Four struts carry the upper body of a patrol robot above its chassis. This piece is the foot of a strut, where it bolts down and also closes a hole in the plastic top cover. Datum: strut axis at the underside of the foot.

- Below: a steel pad with a round-ended top, 70 × 32 mm, two M8 threads at y = ±23 and a central lead way.
- Around the pad: an opening of 73 × 35 mm in the cover, whose surface lies 4 mm lower. A foam seal 7.5 mm wide and 6 mm thick must be pressed on it all round.
- Above: a square steel tube, 25.4 mm, upright.
- One strut carries a lead, with a grommet made for a 16 mm hole.
- Load, from a 200 N push at the robot's head: 50 N sideways 257 mm up, with 165 N of pull.
- Outdoors; 800 a year.

The seal decides the outline. An opening of 73 × 35 mm plus 7.5 mm of foam on each side makes a round-ended plate of 88 × 50 mm. The 4 mm gap squeezes the 6 mm foam by a third.

The sideways load bends the foot with 13 N m. The plate then tips about the pad's edge, 16 mm from the screws' line. With the pull added, each screw sees about 490 N. Over the 10.3 mm from screw to tube that is 5 N m, or 15 MPa in 6.35 mm plate.

S235 welds to the tube and is laser-cut in one pass: outline, two 9 mm clearance holes and the 16 mm lead way. An M8 socket head is 13 mm across, so 3.8 mm stay free between it and the tube for the weld. All four feet get the lead way, which keeps them one piece.

The part in build123d (millimetres):

```python
"""Strut foot flange."""

from build123d import *

FLANGE_T = 6.35
CLEAR = {3: 3.4, 4: 4.5, 5: 5.5, 6: 6.6, 8: 9}  # clearance holes, ISO 273 medium
SIDES = (1, -1)
STRUT_SCREW_Y = 23
CABLE_WAY = 16
FOOT_FLANGE = (88, 50)
DOWN = (Align.CENTER, Align.CENTER, Align.MAX)


def holes(spots, diameter, depth=40, plane=Plane.XY, blind=False):
    """Holes square to a plane: that deep to both sides of it or, if blind, into it."""
    with Locations(*[plane.location * Pos(*spot) for spot in spots]):
        Cylinder(diameter / 2, depth if blind else 2 * depth, align=DOWN if blind else Align.CENTER, mode=Mode.SUBTRACT)


size = FOOT_FLANGE
hole = CLEAR[8]
thickness = FLANGE_T

with BuildPart() as flange:
    with BuildSketch():
        SlotOverall(*size, rotation=90)
        Circle(CABLE_WAY / 2, mode=Mode.SUBTRACT)
    extrude(amount=thickness)
    holes([(0, s * STRUT_SCREW_Y) for s in SIDES], hole)

result = flange.part
```
